A spray gun's trigger hangs on a cross axle through the top of the body. The axle goes in from one side, and a screw closes the other.

From the outer face of the first trigger cheek:

- Trigger cheeks: outer faces at 0 and 22.7 mm, each 1.5 mm thick, holes 5.2 mm
- Body: 19 mm wide, centred between the cheeks, bore 5.0 mm
- Closing screw: M3, 6.5 mm long under a 10.5 mm head, with the first 0.8 mm plain and 2.7 mm across
- The trigger must swing freely with the screw fully tight
- Worst load: 170 N across the axle, shared by the cheeks
- Paint mist and thinner
- Fitted and removed with a screwdriver
- 8,000 a year

At 8,000 a year this is a cold-headed piece: stainless steel 304 wire, with a domed head 10.5 mm across and 3 mm high, and a slot 1.2 mm wide and 1.5 mm deep for the screwdriver. Stainless needs no plating to withstand thinner.

The shank is 4.9 mm, which slides into the body's 5.0 mm bore. It is 23.1 mm long under the head. The screw therefore tightens against the shank's end, and the trigger keeps 0.4 mm of side play.

The far end is drilled and tapped M3. A plain mouth, 3.2 mm wide and 1.6 mm deep, clears the screw's unthreaded neck, and 4.9 mm of thread engages beyond it.

Strength isn't the limit. Each cheek puts 85 N on the shank about 1 mm from the body's face, which is under 10 MPa in bending, even at the tapped end. The diameter is there to leave a wall round the tapped hole: 0.85 mm at the mouth.

The part in CadQuery (millimetres):

```python
"""Axle. X runs along it from under the head (x = 0) to the screw's end; the first cheek's outer face is at x = 0.2 with the trigger centred."""

import cadquery as cq
from math import asin, cos, radians, sin, tan

AXLE_D, AXLE_PLAY = 5, 0.1
TRIGGER_W = 22.7
AXLE_HEAD_D, AXLE_HEAD_L, AXLE_RIM, AXLE_L, DRIVE_W, DRIVE_DEPTH = 10.5, 3, 1.2, TRIGGER_W + 0.4, 1.2, 1.5
AXLE_MOUTH_D, AXLE_MOUTH_L = 3.2, 1.6
AXLE_PORT_D, AXLE_PORT_PITCH = 3, 0.5
AXLE_PORT_START, AXLE_PORT_END = AXLE_L - AXLE_MOUTH_L, AXLE_L - 8

POINT = tan(radians(31)) / 2  # length of a drill's point for each mm of its diameter


def drilled(d, start, end):
    """A hole that ends in the drill's point."""
    return (
        cq.Workplane("XY")
        .polyline([(start, 0), (start, d / 2), (end, d / 2), (end - d * POINT, 0)])
        .close()
        .revolve(360, (0, 0, 0), (1, 0, 0))
    )


def slotted_head():
    """A domed head in front of x = 0."""
    rise = AXLE_HEAD_L - AXLE_RIM
    dome_r = (rise**2 + (AXLE_HEAD_D / 2) ** 2) / (2 * rise)
    half = asin(AXLE_HEAD_D / 2 / dome_r) / 2
    return (
        cq.Workplane("XY")
        .moveTo(-AXLE_HEAD_L, 0)
        .lineTo(0, 0)
        .lineTo(0, AXLE_HEAD_D / 2)
        .lineTo(-AXLE_RIM, AXLE_HEAD_D / 2)
        .threePointArc((-AXLE_HEAD_L + dome_r * (1 - cos(half)), dome_r * sin(half)), (-AXLE_HEAD_L, 0))
        .close()
        .revolve(360, (0, 0, 0), (1, 0, 0))
        .cut(cq.Workplane("XY").box(2 * DRIVE_DEPTH, AXLE_HEAD_D, DRIVE_W).translate((-AXLE_HEAD_L, 0, 0)))
    )


shank = cq.Workplane("YZ").circle((AXLE_D - AXLE_PLAY) / 2).extrude(AXLE_L)
thread = (
    cq.Workplane("YZ", origin=(AXLE_PORT_END, 0, 0))
    .circle(AXLE_PORT_D / 2)
    .extrude(AXLE_PORT_START - AXLE_PORT_END)
)
# The tap drill goes 1.5 pitches past the thread.
tap_hole = drilled(AXLE_PORT_D - AXLE_PORT_PITCH, AXLE_PORT_START, AXLE_PORT_END - 1.5 * AXLE_PORT_PITCH)
mouth = drilled(AXLE_MOUTH_D, AXLE_L, AXLE_L - AXLE_MOUTH_L)

result = slotted_head().union(shank).cut(thread).cut(tap_hole).cut(mouth)
```
